Sixty cabinets a year need a lid that lifts off for service and carries a signal tower. The cabinet's outside is 870 mm wide and 740 mm deep with upright corners of 15 mm radius, and the lid must end flush with it all round. It lies on a level rim: frame rails 40 mm wide on all four sides, door heads 25 mm wide outside the side rails, and the upper edges of the steel skins. From the centre of the lid, the rails offer M5 threads 390 mm to each side, at 0 and 290 mm to front and rear, and 348.5 mm to front and rear on the centreline. The tower weighs 0.28 kg and has an M20 stem with a nut below; it stands 262 mm to the right and 290 mm to the front. Operators may touch the edges. The lid covers 400 V wiring, so it needs an earth lead of its own, on an M5 stud underneath, 320 mm to the right and 270 mm to the front.

The frame already supplies a flat support all round, so the roof can be a single flat sheet. A rim folded down would either stand proud of the skins or foul the rails, and the sheet does not need it: the rails hold it along every edge.

It is 1.5 mm DC01 steel, 870 x 740 mm with 15 mm corners to follow the cabinet's outline, and weighs 7.6 kg, which one person can lift off. A laser cuts outline and holes in one setting, without tooling. The cut edges lie open to hands, so they are broken by hand on both sides before powder coating. The earth stud, which the program leaves out, is also welded on before coating, and capped so that the lead's tag lies on bare metal.

Eight 7 mm holes face the M5 threads, with 1 mm to spare all round. Welding can leave threads 780 mm apart 2 mm out, which takes that 1 mm at each hole; the usual 5.5 mm hole would give only 0.25 mm. The screws have 15 mm washers under their heads to span the wide holes. Three on each side and one each at front and rear keep the edges down on the skins and door heads. The tower's stem passes through a 20.5 mm hole, and its nut clamps the sheet from below.

CAD program (OpenSCAD, mm):

```openscad
// Roof.

$fn = 96;

CLEAR_5 = 7;  // wide for M5, as welding shifts the threads; under 15 mm washers
WIDTH = 870;
DEPTH = 740;
SHEET = 1.5;  // roof and skins
CORNER_R = 15;
MID_Y = DEPTH / 2;
PANEL_HOLE_20 = 20.5;  // for the tower's M20 stem
TUBE = 40;
SILL_W = 25;
POST_X = WIDTH / 2 - SILL_W - TUBE / 2;
POST_Y = SHEET + TUBE / 2;

// Places from the middle of the roof
ROOF_SCREWS = [[POST_X, -290], [POST_X, 0], [POST_X, 290], [0, POST_Y - MID_Y]];
TOWER_AT = [262, 80 - MID_Y];


module rounded(w, h, r) {
    offset(r = r)
        square([w - 2 * r, h - 2 * r], center = true);
}


module drill(d, places) {
    for (p = places)
        translate(p)
            circle(d = d);
}


module roof() {
    linear_extrude(SHEET)
        difference() {
            rounded(WIDTH, DEPTH, CORNER_R);
            // the rear and left repeat the front and right, turned half round
            for (a = [0, 180])
                rotate(a)
                    drill(CLEAR_5, ROOF_SCREWS);
            drill(PANEL_HOLE_20, [TOWER_AT]);
        }
}


roof();
```
